This upright stands at the front of a chest of drawers, against the side of a taller cupboard. Measure from its front face, the cupboard's side and the feet's tops. It reaches 738 mm up. A sill meets it with dowels 13 back at heights 24 and 40, and three rails with dowels 11 and 29 back at heights 383, 555 and 727. Drawer runners butt against it 40 back, filling 2 to 20 from the cupboard, with dowels 11 from the cupboard at heights 52, 68, 396, 412, 568, 584, 698 and 714. All dowels are 8 mm and enter 13. The cupboard's stile has pilot holes for 4 mm screws, 20 back at heights 125, 325 and 655. Drawers pass 1 mm from the stile. A child on an open drawer puts up to 600 N on one rail joint. It is for a heated bedroom; 200 are needed a year.

The runners meet it up to 20 mm from the cupboard, so a 20 × 40 mm section gives them full support and keeps the drawer opening wide. I use beech with the grain upright, sawn to 738 mm from planed strip. A jig bores every hole square to a face, and the visible faces are painted.

The dowel holes from the opening side are 13 mm deep and leave 7 mm of wood behind them. Two 8 mm dowels carry the 600 N at 6 N/mm².

The three screw holes are 4.5 mm, drilled right through from the drawer side. Their 8.2 mm countersinks take the heads below the surface, because a drawer passes only 1 mm away. There is no groove or rounding: the cupboard closes this end of the chest, and the stile's outer front edge lies against it.

The part in CadQuery (millimetres):

```python
"""Inner stile. Heights are from the floor, 75 below the feet's tops."""

import cadquery as cq

FOOT_H = 75
INNER_W = 20
FRONT_T = 40
RAIL_H, DIVIDER_H = 50, 22
GUIDE_W = 18
SMALL_H = 150
DEEP_H = 2 * SMALL_H + DIVIDER_H
SILL_Z = FOOT_H + RAIL_H
LEVELS = (SILL_Z, SILL_Z + DEEP_H + DIVIDER_H, SILL_Z + DEEP_H + SMALL_H + 2 * DIVIDER_H)  # the drawers slide at these heights
CHEST_Z = LEVELS[2] + SMALL_H + DIVIDER_H
DOWEL_D = 8
SHALLOW = 13
RAIL_Z = (24, 40)
SILL_Y = 13
DIVIDER_Y = (11, 29)
DIVIDER_DOWELS = [(y, DIVIDER_H / 2) for y in DIVIDER_Y]
FRONT_SCREW = (4, 45)
CLEARANCE = {3: 3.4, 3.5: 4, 4: 4.5}
JOIN_Z = (200, 400, 730)
SUNK = 0.1


def heights(*rails):
    """Where the dowels of these rails meet a stile; a rail at the top of a case is turned over."""
    return [z + (-dz if z == CHEST_Z else dz) for z in rails for dz in RAIL_Z]


RUNNER_Z = heights(*[z - DIVIDER_H for z in LEVELS], CHEST_Z)
INNER_SIDE = [(INNER_W - GUIDE_W / 2, z) for z in RUNNER_Z]

stile = (
    cq.Workplane("XY", origin=(0, 0, FOOT_H))
    .box(INNER_W, FRONT_T, CHEST_Z - FOOT_H, centered=False)
    # dowels of the runners, in the back
    .copyWorkplane(cq.Workplane("ZX", origin=(0, FRONT_T, 0)))
    .pushPoints([(z, x) for x, z in INNER_SIDE])
    .hole(DOWEL_D, SHALLOW)
    # dowels of the sill and the dividers, in the side
    .copyWorkplane(cq.Workplane("YZ", origin=(INNER_W, 0, 0)))
    .pushPoints(
        [(SILL_Y, z) for z in heights(FOOT_H)]
        + [(y, z - dz) for z in (*LEVELS[1:], CHEST_Z) for y, dz in DIVIDER_DOWELS]
    )
    .hole(DOWEL_D, SHALLOW)
    # countersunk screws through the same side
    .pushPoints([(FRONT_T / 2, z) for z in JOIN_Z])
    .cskHole(CLEARANCE[FRONT_SCREW[0]], 2 * (FRONT_SCREW[0] + SUNK), 90)
)

result = stile
```
